The underside of a small servo needs a cover that keeps dust off its circuit board and holds the lower half of its lead grommet. Measured from the centre of the joint face, downward, it meets a case 40.8 x 20.1 mm with 1.1 mm walls and 1.2 mm corners; a board 33.1 x 16 mm, one end 18.3 from the centre on the side away from the grommet, its underside at 0.4, with parts down to 2.2; five ribs on the inside of the case walls, 0.9 mm wide, that end 0.4 above the joint face, one pair on the side walls 4 mm from the centre away from the grommet, one pair 12 mm toward it, and a single one in the middle of the end wall opposite the grommet; a grommet in the end wall, with a neck 6 mm wide down to 1.4 and, behind the wall, a flange 9 mm wide, 1.5 thick, down to 2.3; and four 2 mm screws, 36.4 x 15.7 mm apart, whose 3.5 mm heads bear at 3.1. The lead may be tugged with 20 N, there is room down to 8 mm, and 100,000 are made a year.

This is a shallow tray, moulded in PA6-GF30, which stays stiff under the screws with a 1 mm floor. It is 3.4 mm deep. The inside floor lies at 2.4, which leaves 0.2 mm under the tallest board parts.

A lip 0.5 mm high and 0.7 thick stands inside the case wall. It centres the cover and makes a bent path for dust. It is interrupted at the screw columns and the grommet. A plain lip would also run 0.1 mm into the case's five ribs, which would hold the joint open. So the lip has a notch at each rib, 1.3 mm wide and 0.2 deep, which leaves 0.1 mm under the rib. Ledges on the walls rise to 0.1 mm under the board, so they keep it from dropping without being squeezed when the screws are driven.

The end wall has half of the neck's notch. Behind it, a pocket 9.2 mm wide takes the flange, so the wall holds the grommet against a tug.

The screw heads bear on spot faces 0.3 mm deep and stand about 1 mm proud. The outer walls have 1.5 degrees of draft.

The part in CadQuery (millimetres):

```python
"""Bottom cover. Origin: the middle of the lower seam, which is the joint face; z points up, so depths below it are negative.

Levels such as BASE and LOWER_SEAM count upward from the ends of the screw heads, 4.4 below the origin.
"""

import math
import cadquery as cq

LENGTH = 40.8
WIDTH = 20.1
CORNER = 1.2
DRAFT, FREE_DRAFT = 0.5, 1.5
BOTTOM_EDGE = 0.6
SEAM_BREAK = 0.1
WALL, COVER_WALL, INSIDE_R = 1.1, 1, 0.4
LIP = 0.7
LOWER_LIP = 0.5
FINE_LEAD_IN = 0.2
PLAY = 0.1
BASE = 1
LOWER_SEAM = 4.4
SCREW_PITCH = (36.4, 15.7)
HEAD_HEIGHT = 1.3
SPOT_FACE = 3.7
SPOT_SLOPE = 45
SCREW_HOLE = 2.2
COLUMN_R = 2
MOTOR_CENTRES = 9
OUTPUT_CENTRES = 11.3
OUTPUT_X = 10.3
CENTRE_X = OUTPUT_X - OUTPUT_CENTRES
MOTOR_X = CENTRE_X - MOTOR_CENTRES
DECK_UNDER = 22
MOTOR_LENGTH = 17
MOTOR_REAR = DECK_UNDER - MOTOR_LENGTH
BOARD_THICKNESS = 0.8
MOTOR_GAP = 0.2
BOARD_TOP = MOTOR_REAR - MOTOR_GAP
RIB = 0.9
RIB_ROOM = 0.2  # on each side of a case rib, in the lip's notches
RIB_XS = (MOTOR_X + 6, 12)
LEDGE_X = 17.3
LEDGE_Y = 7.3
NECK_WIDTH = 6
NECK_HEIGHT = 2.8
HOOK, HOOK_THICKNESS = 1.5, 1.5
FLOOR = BASE + COVER_WALL


def lean(height, angle=DRAFT):
    """How far a drafted wall leans over this height."""
    return height * math.tan(math.radians(angle))


def level(height):
    """A workplane at a level of the product."""
    return cq.Workplane("XY", origin=(0, 0, height - LOWER_SEAM))


def case_section(inset=0.0):
    """The outline of the case at the seam, so far inside its widest."""
    r = max(CORNER - inset, INSIDE_R)
    return level(LOWER_SEAM).rect(LENGTH - 2 * (inset + r), WIDTH - 2 * (inset + r)).offset2D(r)


def corner_blocks(radius):
    """Four blocks that fill the corners from outside, each rounded about its screw."""
    size = WIDTH / 2
    return (
        level(LOWER_SEAM)
        .rarray(SCREW_PITCH[0] - 2 * radius + size, SCREW_PITCH[1] - 2 * radius + size, 2, 2)
        .rect(size - 2 * radius, size - 2 * radius)
        .offset2D(radius)
    )


def room(inset, depth):
    """The drafted hollow between the walls and the four screw columns, open at the seam."""
    return (
        level(LOWER_SEAM)
        .rect(LENGTH - 2 * inset, WIDTH - 2 * inset)
        .extrude(-depth, taper=DRAFT)
        .faces("<Z")
        .edges()
        .fillet(INSIDE_R)
        .cut(corner_blocks(COLUMN_R).extrude(-depth, taper=-DRAFT))
    )


def seam_lip(inset, height):
    """The lip that stands inside the next piece's wall, between its screw columns."""
    return (
        case_section(inset + PLAY)
        .extrude(height)
        .faces(">Z")
        .edges()
        .chamfer(FINE_LEAD_IN)
        .cut(case_section(inset + PLAY + LIP).extrude(height))
        .cut(corner_blocks(COLUMN_R + FINE_LEAD_IN).extrude(height))
    )


SCREW_PLACES = [(i * SCREW_PITCH[0] / 2, j * SCREW_PITCH[1] / 2) for i in (-1, 1) for j in (-1, 1)]

z = LOWER_SEAM
cover = case_section().extrude(BASE - z, taper=FREE_DRAFT).faces("<Z").edges().fillet(BOTTOM_EDGE)

# Tray, lip and the ledges under the board
cover = cover.cut(room(WALL + PLAY + LIP, z - FLOOR))
cover = cover.union(seam_lip(WALL, LOWER_LIP))
ledge_height = BOARD_TOP - BOARD_THICKNESS - PLAY - FLOOR
side_length = WIDTH / 2 - LIP - LEDGE_Y
end_length = LENGTH / 2 - LIP - LEDGE_X
side_ledges = (
    level(FLOOR)
    .pushPoints([(x, side * (LEDGE_Y + side_length / 2)) for x in RIB_XS for side in (-1, 1)])
    .rect(RIB, side_length)
    .extrude(ledge_height)
)
end_ledge = level(FLOOR).center(-LEDGE_X - end_length / 2, 0).rect(end_length, RIB).extrude(ledge_height)
cover = cover.union(side_ledges).union(end_ledge)

# Notches in the lip, under the case's five ribs, which end level with the board's top
notch_width = RIB + 2 * RIB_ROOM
side_notches = (
    level(BOARD_TOP - PLAY).pushPoints([(x, 0) for x in RIB_XS]).rect(notch_width, WIDTH).extrude(LOWER_LIP)
)
end_notch = (
    level(BOARD_TOP - PLAY)
    .center(-(LENGTH / 2 + LEDGE_X) / 2, 0)
    .rect(LENGTH / 2 - LEDGE_X, notch_width)
    .extrude(LOWER_LIP)
)
cover = cover.cut(side_notches).cut(end_notch)

# Lower half of the grommet's notch, and the pocket for its inner flange
lead_notch = level(z).center(LENGTH / 2, 0).rect(4 * WALL, NECK_WIDTH).extrude(-NECK_HEIGHT / 2, taper=DRAFT)
pocket_depth = z + LOWER_LIP - FLOOR
flange_pocket = (
    level(z + LOWER_LIP)
    .center(LENGTH / 2 - WALL - HOOK_THICKNESS / 2, 0)
    .rect(
        HOOK_THICKNESS + 2 * lean(pocket_depth),
        NECK_WIDTH + 2 * (HOOK + PLAY) + 2 * lean(pocket_depth),
    )
    .extrude(-pocket_depth, taper=DRAFT)
)
cover = cover.cut(lead_notch).cut(flange_pocket)

# The screw heads stand proud of shallow, dished spot faces
screw_seat = (
    cq.Workplane("XZ")
    .polyline(
        [
            (0, BASE - z),
            (SPOT_FACE / 2 + lean(HEAD_HEIGHT - BASE, SPOT_SLOPE), BASE - z),
            (SPOT_FACE / 2, HEAD_HEIGHT - z),
            (SCREW_HOLE / 2 + SEAM_BREAK, HEAD_HEIGHT - z),
            (SCREW_HOLE / 2, HEAD_HEIGHT - z + SEAM_BREAK),
            (SCREW_HOLE / 2, 0),
            (0, 0),
        ]
    )
    .close()
    .revolve(360, (0, 0, 0), (0, 1, 0))
)
for x, y in SCREW_PLACES:
    cover = cover.cut(screw_seat.translate((x, y, 0)))

result = cover
```
